- Carries the type and ratings on the front of a plug-in surge module, and marks it out by colour from its white housing.
- Datum: centre of the module's front face, 17.8 x 45 mm; y along its length.
- It lies on a raised flat field from y = -13.9 to 22.5. The field is 14.4 mm wide at the first end and 16.2 mm at the other. A shallow recess can be moulded there to suit the label.
- A status window, 9.4 x 2.3 mm with round ends, is centred at y = 16.8 and must stay clear.
- Fingers rub over it when the module is changed.
- -40 to +70 °C, indoors, for the life of the module.
- 400,000 a year, applied by hand at the end of the line.

Print has to stay readable for years under rubbing fingers, so this is clear self-adhesive polycarbonate film, 0.3 mm thick, with the text and its red ground printed on the back, where no finger reaches them. A steel-rule die cuts the outline and the window in one stroke.

The label is 36 mm long and widens from 13.8 to 15.6 mm, which leaves a rim of 0.3 mm on the field's long sides. The taper also shows the assembler which way round it goes, so the window can't end up at the wrong end.

All four corners have a 2.2 mm radius, because a sharp film corner lifts first. The wide end runs out to the module's edge, where square corners would be the likelier to lift: fingers rub over them at each change of module.

A cut-out of the window's own 9.4 x 2.3 mm would leave no room for placing by hand. The film can sit 0.3 mm off and still lie on the field, and it would then hide 0.3 mm of the window's 2.3 mm. So the cut-out is 10.4 x 3.3 mm, with round ends: 0.5 mm a side covers that shift and the die's own error.

The part in build123d (millimetres):

```python
"""Face label."""

from build123d import *

LABEL_Y = (-13.6, 22.4)
LABEL_W = (13.8, 15.6)
LABEL_R = 2.2
LABEL_T = 0.3
WINDOW, WINDOW_Y = (9.4, 2.3), 16.8
WINDOW_ROOM = 0.5  # a side, for placing by hand and the die's error


def outline(points, mode=Mode.ADD):
    """A polygon in the current sketch."""
    area = sum(a[0] * b[1] - a[1] * b[0] for a, b in zip(points, points[1:] + points[:1]))
    Polygon(*(points if area > 0 else points[::-1]), align=None, mode=mode)


def both_sides(half):
    return half + [(-u, v) for u, v in half[::-1]]


def label_shape():
    with BuildSketch() as shape:
        outline(both_sides([(w / 2, y) for w, y in zip(LABEL_W, LABEL_Y)]))
        fillet(shape.vertices(), LABEL_R)
    return shape.sketch


with BuildPart() as label:
    with BuildSketch():
        add(label_shape())
        with Locations((0, WINDOW_Y)):
            SlotOverall(*[side + 2 * WINDOW_ROOM for side in WINDOW], mode=Mode.SUBTRACT)
    extrude(amount=LABEL_T)

result = label.part
```
